- Seals the lid of a battery case that is carried and used in rain.
- The case opening is 75 × 159 mm with corners of 7 mm radius.
- Round the opening runs a rebate 3 mm wide and 2 mm deep. The lid closes metal to metal over it.
- Nine M3 screws, all outside the rebate, hold the lid; they should not have to bend it.
- The lid comes off for repair only.
- -30 to 45 °C. A vent keeps inner pressure below 0.3 bar.
- 30 a year.

Because the lid seats on metal, the rebate alone sets the squeeze. A strip 3 mm thick in a 2 mm rebate is pressed by a third, however hard the screws are tightened.

I choose closed-cell silicone sponge. It stays soft at -30 °C and needs little force, which suits M3 screws and a thin lid flange. A solid rubber strip would push the lid up between screws.

The ring follows the opening and is 2.9 mm wide, 0.1 mm less than its rebate, so it drops in without buckling. It is one closed piece with no joint to leak. No screw passes through it.

Laser cutting from sheet needs no die at this quantity. An adhesive back holds it in the case while the lid goes on.

CAD program (CadQuery, mm):

```python
"""Battery gasket."""

import cadquery as cq

GASKET_T = 3
REBATE_W = 3
PACK_X = 42
PACK_Y = 84
PACK_WALL = 4.5


def widened(width):
    return (
        cq.Workplane("XY")
        .box(
            2 * (PACK_X - PACK_WALL + width),
            2 * (PACK_Y - PACK_WALL + width),
            GASKET_T,
            centered=(True, True, False),
        )
        .edges("|Z")
        .fillet(7 + width)
    )


def make_battery_gasket():
    """Drawn at its free thickness."""
    return widened(REBATE_W - 0.1).cut(widened(0))


result = make_battery_gasket()
```
